Please design the part that closes a bench-top shaker from below and carries its feet. In mm: x from the centreline, y from the housing's rear edge, z from the bench.

- Housing: opening 156.4 wide, y 0 to 257; M4 threads face down at (±70.5, 33, 52) and (±70.5, 232, 34). Its rear wall (y 17.25) ends at z 42.2, between columns 130 apart that end at z 20.7.
- Held jointly with that wall: mains inlet, 26.4 x 29.4, at x -48.8, z 42.5; blank panel, 31.5 x 14.5 with a flange 1.5 thick that laps 2.5 all round, at x 44.5, z 37.5.
- Snap-in switch, body 19 x 12.8, in the -x side at y 199, z 20.
- Feet at (±53, 28) and (±65, 184): bore 6.2, top z 8, washer z 5.2, 3.5 tapping screw.
- Motor, 90 across, above (0, 87), its underside at z 13, shedding 22 W; buzzer near (38, 210).

Load: 38 N, plus 0.7 N m of rocking. Mains inside, IP21, finger-safe. 3,000 a year.

Mains wiring and this many openings suit an injection moulding in flame-retardant PA6-GF30, with a 2.2 mm floor.

The front feet stand 48 mm from the nearest screws, where a plain floor would flex as the shaker rocks. Side walls 25 mm high therefore run between the front and rear screws, and a 6.5 mm cross rib ties them together at those feet.

The screws sit in wells cored from below. That leaves 2.2 mm under each head instead of a thick column that would sink. Each foot has a spigot down to z 5.2, so its washer stops on hard plastic.

A rear wall, 2 mm thick at its top, rises to z 42. Its notches take the lower part of inlet and blank, and drafted ribs wedge the blank against it. The switch needs an opening closed all round, 19.2 x 13 mm, which takes a side core.

Eighteen slots cool the motor and five let the buzzer be heard. At 2.5 mm wide they keep fingers out.

The model, in CadQuery:

```python
"""Base."""

from math import radians, tan
import cadquery as cq

WIDTH = 165
LENGTH = 268
WALL = 3
DRAFT = 0.75
JOINT_Z = 42
LEDGE_Z = 20.5
REAR_Y = 17.25
REAR_T = 2
COLUMN_D = 11
COLUMN_X = 70.5
BASE_SCREWS, WELL_D = [(s * COLUMN_X, y, z) for y, z in ((33, 52), (232, 34)) for s in (-1, 1)], 7.8
PLAY = 0.2
BASE_WIDTH, BASE_Y, BASE_Z, BASE_T = 155.2, (0.8, 255.5), 8, 2.2
REAR_FOOT = (53, 28)
FRONT_FOOT = (65, 184)  # set back and wide, so that all four bear alike and none lifts at the rated load and top speed
SIDE_WALL_Z, FLOOR_RIB, FOOT_RIB_H = 33, (1.4, 4), 6.5  # high side walls and a cross rib carry the front feet to the screws
FEET = [(s * x, y) for x, y in (REAR_FOOT, FRONT_FOOT) for s in (-1, 1)]
FOOT_SEAT = 5.2
FOOT_SPIGOT = 6.5
FOOT_BOSS_H = 11
VENTS, VENT, VENT_PITCH = 9, (2.5, 36), 7  # under the motor
INLET_X = -48.8
INLET_Z = 42.5
INLET_BODY = (26.4, 29.4)
BLANK_X, BLANK_Z, BLANK, BLANK_T, BLANK_LAP = 44.5, 37.5, (31.5, 14.5), 1.5, 2.5
BLANK_Y = REAR_Y + REAR_T / 2 + PLAY
SWITCH_Y = 199
SWITCH_Z = 20
SWITCH_BODY = (19, 12.8)
BUZZER = (-38, 29)  # on the control panel, from its row of keys; x runs the other way there
MOTOR_Y = 87
CLEAR = {3: 3.4, 4: 4.5, 5: 5.5}  # ISO 273 medium


def slope(angle):
    return tan(radians(angle))


def boss(x, y, z, d, height, draft):
    """A round boss that widens from its end at z to the other, which lies below if the height is negative; with a negative draft it narrows."""
    h = abs(height)
    return cq.Solid.makeCone(d / 2, d / 2 + h * slope(draft), h, cq.Vector(x, y, z), cq.Vector(0, 0, height / h))


def rounded(w, h, r):
    """A rectangle, with round corners if r is given."""
    sketch = cq.Sketch().rect(w, h)
    return sketch.vertices().fillet(r) if r else sketch


def pad(x, y, z, size, height, draft=DRAFT, r=0):
    """A drafted block that stands on z, or hangs from it if its height is negative."""
    w, h = size
    plan = cq.Workplane("XY", origin=(x, y, z))
    if draft >= 0:
        return plan.placeSketch(rounded(w, h, r)).extrude(height, taper=draft)
    grow = abs(height) * slope(-draft)
    end = rounded(w + 2 * grow, h + 2 * grow, r + grow if r else 0)
    return plan.placeSketch(rounded(w, h, r), end.moved(cq.Location(cq.Vector(0, 0, height)))).loft()


SWITCH = cq.Plane(
    origin=((SWITCH_Z - BASE_Z) * slope(DRAFT) - BASE_WIDTH / 2, SWITCH_Y, SWITCH_Z),
    xDir=(0, -1, 0),
    normal=(-1, 0, slope(DRAFT)),
)


def rear_ports(play):
    """The openings for inlet and blank: close in the base, which places them, and wide in the coated housing."""
    ports = []
    for x, z, (w, h) in ((INLET_X, INLET_Z, INLET_BODY), (BLANK_X, BLANK_Z, BLANK)):
        side = [
            ((w + play) / 2, z - (h + play) / 2),
            ((w + play) / 2 + h / 2 * slope(DRAFT), JOINT_Z),  # drafted both ways from the joint
            ((w + play) / 2, z + (h + play) / 2),
        ]
        points = [(x + u, v) for u, v in side] + [(x - u, v) for u, v in side[::-1]]
        ports.append(cq.Sketch().polygon(points + points[:1]).vertices("<Y or >Y").fillet(2))
    return ports


def base_hollows():
    """What is cored out from below: the rear ledge, the wells of the screws and the pilot holes of the feet"""
    near, far = BASE_Y[0] + BASE_T, REAR_Y - REAR_T / 2 - 0.3
    hollows = pad(0, (near + far) / 2, BASE_Z, (BASE_WIDTH - 2 * BASE_T, far - near), LEDGE_Z - BASE_T - BASE_Z, r=1)
    for x, y, z in BASE_SCREWS:
        hollows = hollows.union(boss(x, y, z - BASE_T, WELL_D, -(z - BASE_T - BASE_Z), DRAFT))
    for x, y in FEET:
        hollows = hollows.union(boss(x, y, FOOT_SEAT, 3, BASE_Z + FOOT_BOSS_H - FOOT_SEAT, -0.5))
    return hollows


def switch_cutout():
    """The usual 19.2 x 13 opening of a snap-in rocker, formed by a side core."""
    return cq.Workplane(SWITCH).rect(*[v + PLAY for v in SWITCH_BODY]).extrude(WALL, both=True)


length, middle, floor = BASE_Y[1] - BASE_Y[0], sum(BASE_Y) / 2, BASE_Z + BASE_T
inner_y = REAR_Y + REAR_T / 2 + 0.4
rear, front = BASE_SCREWS[0][1], BASE_SCREWS[-1][1]
rib_t, rib_h = FLOOR_RIB

# a tray whose side walls rise between the screws
base = pad(0, middle, BASE_Z, (BASE_WIDTH, length), SIDE_WALL_Z - BASE_Z, r=0.8)
base = base.cut(
    pad(0, (inner_y + BASE_Y[1] - BASE_T) / 2, floor, (BASE_WIDTH - 2 * BASE_T, BASE_Y[1] - BASE_T - inner_y), JOINT_Z, -DRAFT, r=1)
)
base = base.cut(
    pad(0, middle, LEDGE_Z, (WIDTH, LENGTH), JOINT_Z, 0).cut(
        pad(0, (rear + front) / 2, LEDGE_Z, (WIDTH, front - rear), JOINT_Z / 2)
    )
)
base = base.cut(switch_cutout())

# the upright rear wall, and the ribs that wedge the blank against it
ports = cq.Workplane("XZ", origin=(0, REAR_Y, 0)).placeSketch(*rear_ports(PLAY)).extrude(WALL, both=True)
lead_in = (
    cq.Workplane("XZ", origin=(INLET_X, REAR_Y, JOINT_Z))
    .rarray(INLET_BODY[0] + PLAY, 1, 2, 1)
    .polygon(4, 2 * 0.8)
    .extrude(WALL, both=True)
)
wall = pad(0, REAR_Y, JOINT_Z, (2 * COLUMN_X - COLUMN_D - 1.2, REAR_T), floor - JOINT_Z, -DRAFT)
base = base.union(wall.cut(ports).cut(lead_in))
ledge = BLANK_Z - BLANK[1] / 2 - BLANK_LAP
for x in (BLANK_X - 14, BLANK_X - 1, BLANK_X + 15):
    base = base.union(pad(x, inner_y + 4.5, ledge, (1.7, 11), floor - ledge, -0.5))
    base = base.union(pad(x, BLANK_Y + BLANK_T + 4.05, BLANK_Z + BLANK[1] / 2, (1.4, 8), -BLANK[1] - BLANK_LAP, -0.5))

# screw wells, foot bosses with their spigots, and floor ribs
for x, y, z in BASE_SCREWS:
    base = base.union(boss(x, y, z, WELL_D + 4, floor - z, DRAFT))
for x, y in FEET:
    base = base.union(boss(x, y, BASE_Z + FOOT_BOSS_H, 7.5, BASE_T - FOOT_BOSS_H, 1))
    base = base.union(boss(x, y, BASE_Z, FOOT_SPIGOT, FOOT_SEAT - BASE_Z, -1))
for y, height in ((MOTOR_Y - 47, rib_h), (MOTOR_Y + 47, rib_h), (FRONT_FOOT[1], FOOT_RIB_H), (SWITCH_Y + 22, rib_h)):
    base = base.union(pad(0, y, floor + height, (BASE_WIDTH - BASE_T, rib_t), -height, -1))
base = base.cut(base_hollows())
base = base.cut(cq.Workplane("XY").pushPoints(BASE_SCREWS).cylinder(2 * WALL, CLEAR[4] / 2))
base = base.cut(
    cq.Workplane("XY", origin=(0, MOTOR_Y, BASE_Z))
    .rarray(VENT_PITCH, VENT[1] + 6, VENTS, 2)
    .slot2D(VENT[1], VENT[0], 90)
    .extrude(BASE_T)
)
base = base.cut(
    cq.Workplane("XY", origin=(-BUZZER[0], SWITCH_Y + 6, BASE_Z))  # for the buzzer
    .rarray(VENT_PITCH - 2, 1, 5, 1)
    .slot2D(VENT[1] / 1.5, VENT[0], 90)
    .extrude(BASE_T)
)

result = base
```
